- The rear end of a long hollow drive shaft in a robot's forearm; it takes the torque from a belt pulley.
- Datum: the inner face of the rear ball bearing, Z = 0, with Z to the rear.
- Front shaft: 29 outside, its 22 mm socket ends at Z −14 and is 31 deep.
- Bearing 6005 (25 bore, 12 wide) from Z 0, slid on from the rear.
- Lip seal for 25 mm from Z 12.4 to 19.4.
- Bearing 6805 (25 bore, 7 wide) at Z 212.4 to 219.4, glued.
- Pulley, 25 bore, keyed, from Z 219.4 to 240.4.
- A 12 mm shaft runs inside, in a needle bush of 16 outside and 10 long at the rear end.
- Peak torque 8 N m at up to 4,200 rpm.
- 400 a year.

All the fits share one axis and the shaft is hollow, so it is turned from drawn C45 tube and the fits are ground.

A spigot of 22.05, 30 long, is pressed into the front shaft's socket. The estimated grip is 180 N m, against a peak of 8, so the joint needs no key. Behind it a 29 mm collar, 14 long, continues the front shaft's outside and gives the 6005 its shoulder.

That bearing has to travel some 230 mm from the rear. So only its own 12 mm seat is 25.01. The long part behind is 24.9: the bearing slides over it freely, and the seal's track isn't scored. The lip runs on that track at up to 5.5 m/s, which calls for 55 HRC, and drawn C45 has about 20. So the track is induction-hardened to 55 HRC from Z 12 to 20, before it and the fits are ground. Bearing 6805 and pulley sit on 24.98, with a keyway 16 long. A short cone at the tip leads the parts on.

The bore is 15, clear of the inner shaft, and is opened to 16 over the last 11.5 mm: 10 for the needle bush, which is pressed in flush, and 1.5 for the reamer's run-out.

The part in CadQuery (millimetres):

```python
"""Bend shaft tail. Z points to the rear, but starts at the apex of the mitre gears at the front shaft's far end: the brief's Z 0 lies at 859.1 here."""

import math
import cadquery as cq

FOREARM_L = 1160
KEY = {12: (4, 4, 2.5), 16: (5, 5, 3), 19: (6, 6, 3.5), 24: (8, 7, 4), 25: (8, 5, 3.1), 28: (8, 7, 4), 35: (10, 8, 5), 50: (14, 6, 4)}  # shaft: width, height, depth in it; DIN 6885-1, and the low DIN 6885-3 on the hollow 25 and 50
BALL = {"6005": (25, 47, 12)}
LEAD = 0.5  # lead-in chamfer
K5 = 0.01  # over size of a ground bearing seat

ROLL_SEAT_Z = 118
BELT_TEETH = 92
BELT_PITCH = 5
PULLEY_TEETH = 36


def belt_centres(teeth, small=PULLEY_TEETH, large=PULLEY_TEETH):
    straight, step = (teeth - (small + large) / 2) * BELT_PITCH, (large - small) * BELT_PITCH / math.pi
    return (straight + math.sqrt(straight ** 2 - 2 * step ** 2)) / 4


APEX = -belt_centres(BELT_TEETH - 1)  # where the long shafts meet the cross shafts

ROLL_FACE = 30
WAVE_WASHER = (39, 46.5, 1.4)  # bore, outside, working height
ROLL_PLANE = -56
BEND_PLANE = -78
ROOT_Z = ROLL_SEAT_Z + ROLL_FACE
ROOT_SEAT_Z, ROOT_FLOAT = ROOT_Z + 16.8, WAVE_WASHER[2]  # the bend shaft's rear bearing floats on a wave washer, behind the seal that keeps the belts dry
TO_ELBOW = FOREARM_L + APEX
BEND_SHAFT_END = TO_ELBOW - BEND_PLANE
BEND_SHAFT_D, BEND_SHAFT_BORE, BEND_TRACK_D = 25 + K5, 15, 24.9
BEND_SHOULDER = TO_ELBOW - ROOT_SEAT_Z + ROOT_FLOAT
BEND_TRACK = (BEND_SHOULDER + BALL["6005"][2], TO_ELBOW - ROLL_PLANE - 8)  # the rear bearing slides over the seal's track, and is pressed only on its own seat; the track's first 8 mm, under the lip, are induction-hardened to 55 HRC, then ground
SPLICE_Z, SPLICE_D, SPLICE_L, SPLICE_PRESS, BEND_BODY_D = BEND_SHOULDER - 14, 22, 30, 0.05, 29  # the shaft is longer than the lathe, so its tail is pressed in: 180 N m against 8
NEEDLE = (12, 16, 10)  # HK1210

splice_r = (SPLICE_D + SPLICE_PRESS) / 2
splice_start = SPLICE_Z - SPLICE_L
body_r = BEND_BODY_D / 2
bore_r = BEND_SHAFT_BORE / 2

# turned blank, as (radius, z) points
tail = (
    cq.Workplane("XZ")
    .polyline([
        (bore_r + LEAD, splice_start),
        (splice_r - LEAD, splice_start),
        (splice_r, splice_start + LEAD),
        (splice_r, SPLICE_Z),
        (body_r - LEAD, SPLICE_Z),
        (body_r, SPLICE_Z + LEAD),
        (body_r, BEND_SHOULDER - LEAD),
        (body_r - LEAD, BEND_SHOULDER),
        (BEND_SHAFT_D / 2, BEND_SHOULDER),
        (BEND_SHAFT_D / 2, BEND_TRACK[0]),
        (BEND_TRACK_D / 2, BEND_TRACK[0]),
        (BEND_TRACK_D / 2, BEND_TRACK[1]),
        (24.98 / 2, BEND_TRACK[1]),
        (24.98 / 2, BEND_SHAFT_END - 3),
        (23 / 2, BEND_SHAFT_END - LEAD),
        (23 / 2 - LEAD, BEND_SHAFT_END),
        (bore_r, BEND_SHAFT_END),
        (bore_r, splice_start + LEAD),
    ])
    .close()
    .revolve(360, (0, 0, 0), (0, 1, 0))
)

# needle bearing seat, reamed from the rear end
seat = (
    cq.Workplane("XY", origin=(0, 0, BEND_SHAFT_END))
    .circle(NEEDLE[1] / 2)
    .extrude(-(NEEDLE[2] + 1.5))
)

# round-ended keyway on the +x side
key_w, key_h, key_deep = KEY[25]
key_z0, key_z1 = BEND_SHAFT_END - 19.5, BEND_SHAFT_END - 3.5
keyway = (
    cq.Workplane("YZ", origin=(25 / 2 - key_deep, 0, (key_z0 + key_z1) / 2))
    .slot2D(key_z1 - key_z0, key_w, 90)
    .extrude(key_h + 1)
)

result = tail.cut(seat).cut(keyway)
```
